We need the lower leg of a walking humanoid robot, 400 a year, for indoor use. Datum: the ankle's centre. A cross 31 mm wide pitches there in two spherical bearings, 22 mm outside and 7 wide, their outer faces 25 mm to each side; they push up with 7.5 kN together. Two motor units, 76 mm across and 64 long, lie 183 and 276 mm up. Their outputs face backward, 24 mm behind the datum, and M3 screws enter their sides 28 mm ahead of it.

The knee axis is 397 mm up, inside a 106 mm round housing. Its two halves bolt on from the sides, 72 mm apart and 335 mm up, each with two M6 (7.5 and 19.5 mm ahead) and two 8 mm dowels (29 ahead, 2 behind). In front go a guard strip (four M3, 15 x 68 mm) and a cover (M3, 35 mm out at 229.5 up and 29 out at 326, both sides).

Bearings, motor units and knee must stay in line under 7.5 kN, so the shin is one piece of 6061-T6, milled from a block from four sides, and tilted for its slanted screw holes. Joints between smaller pieces would add screws and error.

Around the motor units the body is 94 mm wide. That leaves 9 mm of wall for the countersunk side screws and 17 mm between the two bores. Pockets beside and above the bores take out weight.

Below them the shin narrows to two struts, 24 mm wide, with a window between. The rear one is 7.5 mm thick at its thinnest. Even if it took the whole load alone, it would see 7,500 / (24 x 7.5) = 42 MPa of compression. The load runs 4.8 mm ahead of the strut's middle, which adds 7,500 x 4.8 / (24 x 7.5² / 6) = 160 MPa of bending. That makes 202 MPa, still under the 240 MPa that 6061-T6 bears at least before it yields.

The ankle lugs are 9 mm thick, with bearing seats bored from outside against a lip. Only 2.5 mm of metal lies under each bearing, because the load pushes up into the full lug. The top is hollowed to 108 mm, which clears the knee housing by 1 mm.

The part in build123d (millimetres):

```python
"""Shin. One piece from knee to ankle; its origin is the ankle's centre."""

import math
from types import SimpleNamespace
from typing import NamedTuple
from build123d import *

ANKLE_Z = 66
KNEE_Z = 463
ANKLE_MOTOR_Z = (342, 249)
ANKLE_FACE_Y = 24
CROSS_BEARING = (12, 21, 7)
LUG_T = 9
ANKLE_CROSS = (15.5, 17)
ANKLE_BEARING = (12, 22, 7)
PRESS = 0.02
GAP = 0.5
PITCH = {2: 0.4, 3: 0.5, 4: 0.7, 5: 0.8, 6: 1.0}
CORE = {2: 1.6, 3: 2.5, 4: 3.3, 5: 4.2, 6: 5.0}
CLEARANCE = {2: 2.4, 2.9: 3.4, 3: 3.4, 4: 4.5, 5: 5.5, 6: 6.6}
CAP_HEAD = {2: 3.8, 2.9: 5.5, 3: 5.5, 4: 7, 5: 8.5, 6: 10}
FLAT_HEAD = {3: 6.72, 4: 8.96}
SHIELD_T = 3.2
SPREAD = 0.58
COIL_PLAY = 0.3


def drive_size(**sizes):
    """A drive's sizes, with the depth of each station behind its output face."""
    s = SimpleNamespace(**sizes)
    s.gearing = s.name
    s.cross_back = s.cross_front + s.cross[2]
    s.web = s.cross_back + s.gear[2]
    s.motor = s.web + s.bearing[2] + 1
    s.shield = s.motor + s.bay[1]
    s.shield_back = s.shield + s.bearing[2] + 1
    s.plate = s.shield_back - SHIELD_T
    s.stack_back = s.plate - GAP - s.winding
    s.stack = s.stack_back - s.stator[2]
    s.disc_back = s.stack - s.winding - GAP
    s.board = s.shield_back + 3
    s.back = s.length - 4
    s.band = s.shield + 3
    s.flange = s.cross_front + 2
    s.split = (s.cross[0] + s.cross[1]) / 2
    s.room = s.bay[0] + 0.6
    s.rim = min((s.room + s.d) / 4, s.d / 2 - 2.05)
    s.dome = 2 * s.rim - 4.4
    s.behind = max(2.5, s.cable - 2)
    s.way = s.length + (s.behind - 2.4) / 2
    s.socket = s.board_d / 2 - 6
    s.reader = s.rotor_ring / 2 + 0.5      # the rotor's angle chip lies over the edge of its ring
    s.half = (s.length + s.behind + s.idler[2] + GAP) / 2
    s.ear = s.half + GAP
    s.bundle = (2 * SPREAD + 1) * s.lead
    s.pan = s.pan or s.dome      # outside of the rim round the coil
    s.lid = s.length + s.lead + COIL_PLAY
    s.coil = (s.length + s.lid) / 2
    return s


LARGE = drive_size(name="Large", d=100, nose=(90, 38), length=81, cross=(50, 80, 13), cross_front=6, thread=(82, 1), gear=(68, 76, 18), ratio=25,
                   bearing=(17, 26, 5), bay=(85, 22), stator=(78, 52, 17), winding=2, bell=(84, 81), tube=(12, 10), bolt=6, circle=40, bolt_depth=13, side=4, side_holes=12,
                   cover_screws=4, port=9, board_d=64, idler=(20, 32, 7), cap=(50, 9.5), collar=2, cable=6, lead=1.7, pan=82, rated=50, peak=150,
                   play=0.1, lobe=(8.4, 6), flats=15.6, poles=20, rotor_ring=23, output_ring=20,
                   types=("RB5013", "6803", "6804"), grams=dict(cross=270, ring=120, carrier=360, sun=12, stator=310, magnet=105, encoder=(1.8, 1.8)))
MEDIUM = drive_size(name="Medium", d=76, nose=None, length=64, cross=(50, 66, 8), cross_front=4, thread=(68, 0.75), gear=(57, 63, 14), ratio=25,
                    bearing=(15, 21, 4), bay=(64, 18), stator=(57, 36, 13), winding=1.5, bell=(63, 60.4), tube=(10, 8), bolt=4, circle=40, bolt_depth=9, side=3, side_holes=12,
                    cover_screws=6, port=8, board_d=64, idler=(20, 27, 4), cap=(50, 8), collar=2, cable=4, lead=1.3, pan=None, rated=20, peak=60,
                    play=0.08, lobe=(6.4, 5), flats=13.6, poles=20, rotor_ring=LARGE.rotor_ring, output_ring=LARGE.output_ring,
                    types=("RA5008", "6702", "6704"), grams=dict(cross=80, ring=55, carrier=170, sun=7, stator=135, magnet=62, encoder=(2.3, 2.1)))
KNEE_D = 106
SHIN_FRONT, SHIN_BACK, SHIN_R, SHIN_HEAD_HALF, SHIN_TOP = -38, 8, 47, 36, 421
ADD, CUT, KEEP = Mode.ADD, Mode.SUBTRACT, Mode.INTERSECT
ALONG = {"x": Plane.YZ, "y": Plane.XZ, "z": Plane.XY}


def frame(origin, z, x=None):
    return Location(Plane(origin=origin, z_dir=z, x_dir=x))


def chain(ends):
    """A face from (start, middle of an arc or None, end) of each corner, joined by lines."""
    edges = []
    for (a, middle, b), (c, _, _) in zip(ends, ends[1:] + ends[:1]):
        edges += [Edge.make_three_point_arc(a, middle, b)] if middle is not None else []
        edges += [Edge.make_line(b, c)] if (c - b).length > 1e-5 else []
    face = Face(Wire(edges))
    return face if face.normal_at().Z > 0 else -face


def outline(*points):
    """A polygon of (u, v), or (u, v, radius) where the corner is round."""
    ends = []
    for before, here, after in zip(points[-1:] + points[:-1], points, points[1:] + points[:1]):
        p = Vector(*here[:2])
        if len(here) == 2:
            ends.append((p, None, p))
            continue
        a, b = (Vector(*before[:2]) - p).normalized(), (Vector(*after[:2]) - p).normalized()
        half = math.acos(a.dot(b)) / 2
        ends.append((p + a * (here[2] / math.tan(half)), p + (a + b).normalized() * (here[2] / math.sin(half) - here[2]), p + b * (here[2] / math.tan(half))))
    return chain(ends)


def both_sides(*half):
    """The points of an outline's right half, then their mirror images."""
    return (*half, *((-p[0], *p[1:]) for p in half[::-1] if p[0]))


def belt(*circles):
    """The outline of a belt laid anticlockwise round circles (u, v, radius); a radius of 0 is a corner."""
    turns = [math.atan2(b[1] - a[1], b[0] - a[0]) - math.acos((a[2] - b[2]) / math.dist(a[:2], b[:2])) for a, b in zip(circles, circles[1:] + circles[:1])]
    ends = []
    for (u, v, r), start, end in zip(circles, turns[-1:] + turns[:-1], turns):
        on = lambda t: Vector(u + r * math.cos(t), v + r * math.sin(t))
        ends.append((on(start), on(start + (end - start) % math.tau / 2) if r else None, on(end)))
    return chain(ends)


def circle(d, u=0, v=0):
    return Face(Wire.make_circle(d / 2, Plane((u, v, 0))))


def box(u0, u1, v0, v1, r=0):
    return outline(*[(*p, r) if r else p for p in ((u0, v0), (u1, v0), (u1, v1), (u0, v1))])


def blended(radius, where, *faces):
    """Faces joined into one, with a round in the corners that where(u, v) picks."""
    whole = faces[0].fuse(*faces[1:]).clean().faces()[0] if faces[1:] else faces[0]
    return whole.fillet_2d(radius, [p for p in whole.vertices() if where(p.X, p.Y)])


def prism(along, sketch, start, end):
    """along "x": the sketch is (y, z); "y": (x, z); "z": (x, y); or a place, along whose z it runs."""
    plane = ALONG[along] if isinstance(along, str) else Plane(along)
    way = -plane.z_dir if along == "y" else plane.z_dir
    return Solid.extrude((plane * sketch).translate(way * start), way * (end - start))


def slab(along, sketches, start, end, mode=ADD):
    add([prism(along, s, start, end) for s in (sketches if isinstance(sketches, list) else [sketches])], mode=mode)


def spun(*points):
    """(diameter, z) or (diameter, z, radius), revolved about z."""
    return Solid.revolve(Plane.XZ * outline(*[(p[0] / 2, *p[1:]) for p in points]), 360, Axis.Z)


def bore(places, *points):
    """Holes of a section (diameter, z) from the top down, at each place."""
    tool = spun((0, points[0][1]), *points, *([(0, points[-1][1])] if points[-1][0] else []))
    add([tool.moved(p) for p in places], mode=CUT)


def drill(places, d, top, bottom, blind=False):
    bore(places, (d, top), (d, bottom), *([(0, bottom - 0.3 * d)] if blind else []))


def every(count, first=0):
    return [first + 360 * k / count for k in range(count)]


def radial(d, z, angles):
    return [Rot(0, 0, a) * Pos(d / 2, 0, z) * Rot(0, 90, 0) for a in angles]


def facing(way, *points):
    return [frame(p, way) for p in points]


class Dowels(NamedTuple):
    """Pins that carry the shear across a bolted face. Each place lies in that face, at the pin's middle."""
    d: float
    length: float
    places: list


def ream(pins, place=Pos(), play=0):
    """Blind holes on both sides of the face; the piece that comes off the pins has play."""
    d, deep = pins.d + play, pins.length / 2 + 1
    add([spun((0, deep + 0.3 * d), (d, deep), (d, -deep), (0, -deep - 0.3 * d)).moved(place * p) for p in pins.places], mode=CUT)


class Screws(NamedTuple):
    """A set of screws. Each place lies under a head (on top of a flat one), its z out of the work; grip is what the shank passes before the thread."""
    head: str
    d: float
    length: float
    grip: float
    places: list

    def moved(self, by):
        return self._replace(places=[by * p for p in self.places])

    def seen_from(self, place):
        return self.moved(place.inverse())


def clear(s, sunk=0, past=0.01):
    """Clearance holes, countersunk for flat heads; sunk: how far a counterbore or a deep countersink runs up from the head."""
    hole, head = CLEARANCE[s.d], CAP_HEAD[s.d] + 1
    top = [(FLAT_HEAD[s.d] + 2 * sunk + 0.6, sunk + 0.3), (hole, (hole - FLAT_HEAD[s.d]) / 2)] if s.head == "Flat" else [(head, sunk), (head, 0), (hole, 0)] if sunk else [(hole, 0.01)]
    bore(s.places, *top, (hole, -s.grip - past))


def tap(s, through=0):
    """Tapped holes: blind, with the tap drill running on, or through a wall so thick."""
    if s.head == "Tapping":
        drill(s.places, 2.3, -s.grip + 0.01, -s.length - 0.4)
    elif through:
        drill(s.places, s.d, -s.grip + 0.01, -s.grip - through - 0.01)
    else:
        thread = -s.length - 1.5 * PITCH[s.d]
        bore(s.places, (s.d, -s.grip + 0.01), (s.d, thread), (CORE[s.d], thread), (CORE[s.d], thread - 2 * PITCH[s.d]), (0, thread - 2 * PITCH[s.d] - 0.3 * CORE[s.d]))


LENGTHS = (5, 6, 8, 10, 12, 14, 16, 18, 20, 22, 25, 30, 35, 40)


def longest(most):
    return max(n for n in LENGTHS if n <= most)


def side_screws(s, outside, angles=every(6)):
    """Through the sleeve of a link into the drive's housing. In a thick sleeve the heads lie 1 deeper, for a full diameter of thread."""
    outside -= 2 * (outside - s.d > 20)
    wall = (outside - s.d) / 2
    return Screws("Flat", s.side, longest(wall + (s.d - s.room) / 2 - GAP), wall, radial(outside, -s.band, angles))


LUG_Z = -62
LUG_Y = (-19.5, -7.5)
LUG_DOWEL_Y = (-29, 2)


def lug_screws(way):
    return Screws("Cap", 6, 25, 13, facing((way, 0, 0), *[(way * (SHIN_HEAD_HALF + 13), y, LUG_Z) for y in LUG_Y]))


def lug_dowels(way):
    return Dowels(8, 20, facing((way, 0, 0), *[(way * SHIN_HEAD_HALF, y, LUG_Z) for y in LUG_DOWEL_Y]))


def ankle_drive(k):
    """The upper (0) and lower (1) ankle drive, seen from the ankle: outputs backward, ports toward the other leg."""
    return frame((0, ANKLE_FACE_Y, ANKLE_MOTOR_Z[k] - ANKLE_Z), (0, 1, 0), (0, 0, -1))


def ankle_drive_screws(k):
    return side_screws(MEDIUM, 2 * SHIN_R, (90, 270, 120, 240) if k == 0 else (90, 270, 60, 300)).moved(ankle_drive(k))


SHIN_COVER_SCREWS = Screws("Flat", 3, 8, 3, facing((0, -1, 0), (-35, SHIN_FRONT - 3, sum(ANKLE_MOTOR_Z) / 2 - ANKLE_Z), (-29, SHIN_FRONT - 3, 392 - ANKLE_Z)))
STRUT_TOP, STRIP = 134, (23, 84, 1.5)      # the guard strip on the front strut: wide, long, thick
STRUT_LEAN = math.degrees(math.atan2(-SHIN_FRONT, STRUT_TOP) - math.asin(13.5 / math.hypot(SHIN_FRONT, STRUT_TOP)))
STRIP_AT = Pos(0, SHIN_FRONT, STRUT_TOP) * Rot(90 + STRUT_LEAN, 0, 0) * Pos(0, -57, 0)
STRIP_SCREWS = Screws("Button", 3, 6, STRIP[2], [Pos(x, y, STRIP[2]) for x in (-7.5, 7.5) for y in (-34, 34)])


def cross_seat(places, reach, sizes=CROSS_BEARING):
    """Seats for the bearings of a cross, bored from outside into lugs that begin so far from its centre."""
    _, outside, wide = sizes
    bore(places, (outside - PRESS, reach + LUG_T + 3), (outside - PRESS, reach + LUG_T - wide), (outside - 3, reach + LUG_T - wide), (outside - 3, reach - 0.2))


def flipped(place):
    """The mirror image of a place in the middle plane; a piece that is even about its own x lies there as its mirror image."""
    plane = Plane(place)
    return frame((-plane.origin.X, plane.origin.Y, plane.origin.Z), (-plane.z_dir.X, plane.z_dir.Y, plane.z_dir.Z), (plane.x_dir.X, -plane.x_dir.Y, -plane.x_dir.Z))


upper, lower = (z - ANKLE_Z for z in ANKLE_MOTOR_Z)
knee, top, inner = KNEE_Z - ANKLE_Z, SHIN_TOP - ANKLE_Z, ANKLE_CROSS[0] + GAP
outer = inner + LUG_T
beam = outline(*both_sides((outer, -20), (outer, 33, 14), (12, 47, 14), (12, 122, 40), (33, lower - 28), (SHIN_HEAD_HALF, upper), (SHIN_HEAD_HALF, top, 4)))
front = blended(12, lambda x, z: abs(x) > 20 and (lower - 45 < z < lower - 28 or upper + 20 < z < upper + 40), beam, belt((0, lower, SHIN_R), (0, upper, SHIN_R)))
side = belt((0, 0, 13.5), (SHIN_BACK + 3, 40, 0), (SHIN_BACK, STRUT_TOP, 0), (SHIN_BACK + 0.01, top + 1, 0), (SHIN_FRONT, top + 1, 0), (SHIN_FRONT, STRUT_TOP, 0))
with BuildPart() as part:
    slab("y", front, -50, 20)
    slab("x", side, -50, 50, KEEP)
    slab("x", circle(KNEE_D + 2, 0, knee), -50, 50, CUT)
    slab("y", box(-inner, inner, -40, 31, 10), -50, 50, CUT)
    slab("x", outline((2, 44, 4.2), (1, 120, 4.2), (-27, 120, 4.2), (-11, 44, 4.2)), -50, 50, CUT)      # window between the struts
    slab("y", [circle(MEDIUM.d, 0, z) for z in (upper, lower)], -50, 50, CUT)
    slab("y", [outline(*[(way * x, (upper + lower) / 2 + z, 4.2) for x, z in ((13, 0), (43, -29), (43, 29))]) for way in (1, -1)], SHIN_FRONT + 9, 50, CUT)      # lightening pockets
    slab("y", box(-16, 16, upper + 43, knee - 58, 4.2), SHIN_FRONT + 5, 50, CUT)
    cross_seat(facing((1, 0, 0), (0, 0, 0)) + facing((-1, 0, 0), (0, 0, 0)), inner, ANKLE_BEARING)
    tap(STRIP_SCREWS.moved(STRIP_AT), through=11)
    for k in (0, 1):
        clear(ankle_drive_screws(k), past=1)
    for way in (1, -1):
        tap(lug_screws(way).moved(Pos(0, 0, knee)))
        ream(lug_dowels(way), Pos(0, 0, knee))
        tap(SHIN_COVER_SCREWS if way > 0 else SHIN_COVER_SCREWS._replace(places=[flipped(p) for p in SHIN_COVER_SCREWS.places]))

result = part.part
```
